A cabinet door turns on an upright rod, and this piece joins its lower hinge to the door and stops the swing. Datum: the rod's axis.

A bronze bush with an 11.05 mm shank, 8 long, sits on the axis and must be held tight; its head, 1.25 thick, stands on the shelf below. The door's frame ends in a level flange with an 11 mm hole on the axis and a 5.5 mm hole 50 mm along the door. Between flange and shelf are 7.6 mm.

The shelf has a curved slot of 26 mm radius, which takes the point of an M8 set screw. With the door shut, that screw lies square to the door, toward the cabinet. At full swing someone may push with 100 N at the door's edge, 333 mm out.

Doors come in both hands, and one piece must serve all. 800 a year, indoors.

The push at the edge becomes 100 × 333 / 26 = 1.28 kN on the stop, and 100 × 333 / 50 = 0.67 kN at the door's screw. So the piece is a bell crank: an arm of 50 mm to the screw, a tail of 26 mm to the stop, both 20 mm wide, with a 6 mm radius in the inner corner.

The space is 7.6 mm less the bush's head, and 6.35 mm plate fills it. Across the 11 mm bush hole the moment of 33,300 Nmm meets a section modulus of about 353 mm³, which gives 94 MPa. 6061-T6 yields at about 240.

It is laser-cut, then the bush's seat is reamed and the M5 and M8 threads are tapped. The bush is longer than the plate is thick, so its end also enters the flange and lines the two up. No hole has a sunk side, so the plate turns over to serve the other hand.

The part in FreeCAD (millimetres):

```python
"""Hinge plate. A bell crank round the bush: its arm is screwed to the door's flange, and its tail carries the stop.

The rod's axis is not the origin: it stands at x = PIVOT_X, y = -PIVOT_Y. The shut door runs from it along +y, and the cabinet lies toward -x.
"""

import math

import FreeCAD as App
import Part
from FreeCAD import Vector

TOP = 1289
PIVOT_X = 219
PIVOT_Y = 336
HINGE_T = 6.35
HINGE_W = 20
HINGE_ARM = 50
STOP_R = 26
DOOR_BUSH_D = 11


def pins(spots, d, length=4 * TOP):
    """Round bodies through spots of the XY plane, to both sides of it: what a drill takes away."""
    return [Part.makeCylinder(d / 2, length, spot - Vector(0, 0, length / 2)) for spot in spots]


PIVOT, HINGE_SCREW, STOP_AT = Vector(PIVOT_X, -PIVOT_Y, 0), Vector(PIVOT_X, HINGE_ARM - PIVOT_Y, 0), Vector(PIVOT_X - STOP_R, -PIVOT_Y, 0)

r = HINGE_W / 2
fillet_r = 6
diagonal = Vector(math.sqrt(0.5), -math.sqrt(0.5), 0)
corner = PIVOT + Vector(-r, r, 0)
fillet_centre = corner + Vector(-fillet_r, fillet_r, 0)

tail_bottom = STOP_AT + Vector(0, -r, 0)
pivot_bottom = PIVOT + Vector(0, -r, 0)
pivot_right = PIVOT + Vector(r, 0, 0)
arm_right = HINGE_SCREW + Vector(r, 0, 0)
arm_left = HINGE_SCREW + Vector(-r, 0, 0)
fillet_top = corner + Vector(0, fillet_r, 0)
fillet_left = corner + Vector(-fillet_r, 0, 0)
tail_top = STOP_AT + Vector(0, r, 0)

outline = Part.Wire([
    Part.LineSegment(tail_bottom, pivot_bottom).toShape(),
    Part.Arc(pivot_bottom, PIVOT + diagonal * r, pivot_right).toShape(),
    Part.LineSegment(pivot_right, arm_right).toShape(),
    Part.Arc(arm_right, HINGE_SCREW + Vector(0, r, 0), arm_left).toShape(),
    Part.LineSegment(arm_left, fillet_top).toShape(),
    Part.Arc(fillet_top, fillet_centre + diagonal * fillet_r, fillet_left).toShape(),
    Part.LineSegment(fillet_left, tail_top).toShape(),
    Part.Arc(tail_top, STOP_AT + Vector(-r, 0, 0), tail_bottom).toShape(),
])
crank = Part.Face(outline).extrude(Vector(0, 0, HINGE_T))
crank = crank.cut(pins([PIVOT], DOOR_BUSH_D) + pins([HINGE_SCREW], 5) + pins([STOP_AT], 8))

result = crank
Part.show(result)
```
